- One of two long walls of a fader's case; also the heat sink for two TO-3 transistors (7.5 W), centred at x 161 and 201, z 30. One piece should serve on either side.
- Datum: connector end, underside of the head.
- Inner faces around it: lid z 42; tail floor z 18, ending at x 219.7; head floor z 2.5, from x 220; connector plate x 2.5; end plate x 298.65.
- M2.5 screws, 3.2 mm in from the outside: lid, x 8.5, 109.5, 210.5, 293; tail floor, the first three; head floor, x 232, 293; connector plate, z 30. End plate: M3, z 22.5.
- An outside block at x 264, z 22.5 is held by M2.5 screws 20 mm (x) and 14.25 mm (z) either side. Between them, at x 264, two 6.35 mm wide pillars pass through.
- Inspection opening there: 32 x 15 mm.
- 50 a year.

Heat and edge threads both ask for thickness, so the wall is milled from 6.35 mm aluminium plate. If all 7.5 W ran 50 mm along its 24 mm high tail, it would drop about 15 K; a 2.5 mm wall would drop 37 K. An M2.5 thread in the middle of the edge keeps 1.9 mm of metal on each side.

Every opening goes straight through and every edge thread lies at mid-thickness, so the same piece fits left and right.

The transistor screws get 5.3 mm holes, with room for insulating bushes, and the pins 3.4 mm ones. The pillars pass through 7 mm holes without touching.

A cutter would leave a radius in the corner where the tail meets the head. A 3 mm wide nick, 2.5 mm deep, takes that corner away, so the tail floor seats square.

CAD program (build123d, mm):

```python
"""Side wall. Lies flat: its x is the case's x, its y the height. Every opening goes through, so it serves on either side."""

from build123d import *

PITCH = {1.6: 0.35, 2: 0.4, 2.5: 0.45, 3: 0.5, 4: 0.7, 5: 0.8}
BLIND = {2: (4.5, 6), 2.5: (6.5, 8), 3: (7.5, 9), 4: (11, 13.5)}  # depth of thread, depth of drill
LENGTH = 305
HEIGHT = 44.5
TAIL_DEPTH, STEP_X = 29, 220  # the long, shallow section and where the head begins
COVER_T, WALL_T = 2.5, 6.35
TAIL_Z = HEIGHT - TAIL_DEPTH
ROOF_Z, TAIL_FLOOR_Z, HEAD_FLOOR_Z = HEIGHT - COVER_T, TAIL_Z + COVER_T, COVER_T
TAIL_MID_Z = HEIGHT - TAIL_DEPTH / 2
END_X = LENGTH - WALL_T
SIDES = (-1, 1)  # the two signs of a symmetrical hole pattern
RELIEF_W, RELIEF_L = 3, 2.5  # the nick in the wall's step
TAIL_SCREWS_X = (8.5, 109.5, 210.5)
HEAD_SCREWS_X = (232, 293)  # the first is underneath only
END_SCREW_Z = 22.5
BLOCK_X = 264
BLOCK_Z = 22.5
BLOCK_ROWS = (-14.25, 14.25)
BLOCK_CORNERS = [(a * 20, v) for a in SIDES for v in BLOCK_ROWS]
BLOCK_MIDDLE = [(0, v) for v in BLOCK_ROWS]
HATCH = (32, 15, 4)
PILLAR_HOLE = 7
TO3_X = (161, 201)
TO3_PITCH = 30.15
TO3_SCREWS = [(a * TO3_PITCH / 2, 0) for a in SIDES]
TO3_PINS = [(-1.83, b * 5.46) for b in SIDES]
TO3_BUSH_HOLE, TO3_PIN_HOLE = 5.3, 3.4
UP = (0, 0, 0)
NEAR = (90, 0, 0)
FAR = (-90, 0, 0)
RIGHT = (90, 90, 0)
LEFT = (90, -90, 0)
UNDER = (Align.CENTER, Align.CENTER, Align.MAX)


def level(points, z, way=UP, about=(0, 0)):
    """Places for a hole pattern on a face at height z."""
    return [Location((about[0] + x, about[1] + y, z), way) for x, y in points]


def drill(places, d, depth=None, lead_in=0):
    with Locations(*places):
        if depth:
            Cylinder(d / 2, depth, align=UNDER, mode=Mode.SUBTRACT)
        else:
            Hole(d / 2)
        if lead_in:
            Cone(d / 2, d / 2 + lead_in, lead_in, align=UNDER, mode=Mode.SUBTRACT)


def tap_blind(places, m):
    thread, hole = BLIND[m]
    drill(places, m - PITCH[m], hole)
    drill(places, m, thread)


def between(x0, y0, x1, y1, radius=0):
    """A rectangle from corner to corner, in the sketch that is open."""
    with Locations(((x0 + x1) / 2, (y0 + y1) / 2)):
        if radius:
            RectangleRounded(x1 - x0, y1 - y0, radius)
        else:
            Rectangle(x1 - x0, y1 - y0)


block = (BLOCK_X, BLOCK_Z)
with BuildPart() as wall:
    with BuildSketch():
        between(COVER_T, TAIL_FLOOR_Z, END_X, ROOF_Z)
        between(STEP_X, HEAD_FLOOR_Z, END_X, ROOF_Z)
        with Locations((STEP_X, TAIL_FLOOR_Z - RELIEF_W / 2)):
            SlotOverall(2 * RELIEF_L, RELIEF_W, mode=Mode.SUBTRACT)
        with Locations(block):
            RectangleRounded(*HATCH, mode=Mode.SUBTRACT)
    extrude(amount=WALL_T)
    drill(level(BLOCK_CORNERS, WALL_T, about=block), 2.5)
    drill(level(BLOCK_MIDDLE, WALL_T, about=block), PILLAR_HOLE)
    for x in TO3_X:
        drill(level(TO3_SCREWS, WALL_T, about=(x, TAIL_MID_Z)), TO3_BUSH_HOLE)
        drill(level(TO3_PINS, WALL_T, about=(x, TAIL_MID_Z)), TO3_PIN_HOLE)
    tap_blind(level([(x, ROOF_Z) for x in (*TAIL_SCREWS_X, HEAD_SCREWS_X[1])], WALL_T / 2, FAR), 2.5)
    tap_blind(level([(x, TAIL_FLOOR_Z) for x in TAIL_SCREWS_X], WALL_T / 2, NEAR), 2.5)
    tap_blind(level([(x, HEAD_FLOOR_Z) for x in HEAD_SCREWS_X], WALL_T / 2, NEAR), 2.5)
    tap_blind(level([(COVER_T, TAIL_MID_Z)], WALL_T / 2, LEFT), 2.5)
    tap_blind(level([(END_X, END_SCREW_Z)], WALL_T / 2, RIGHT), 3)

result = wall.part
```
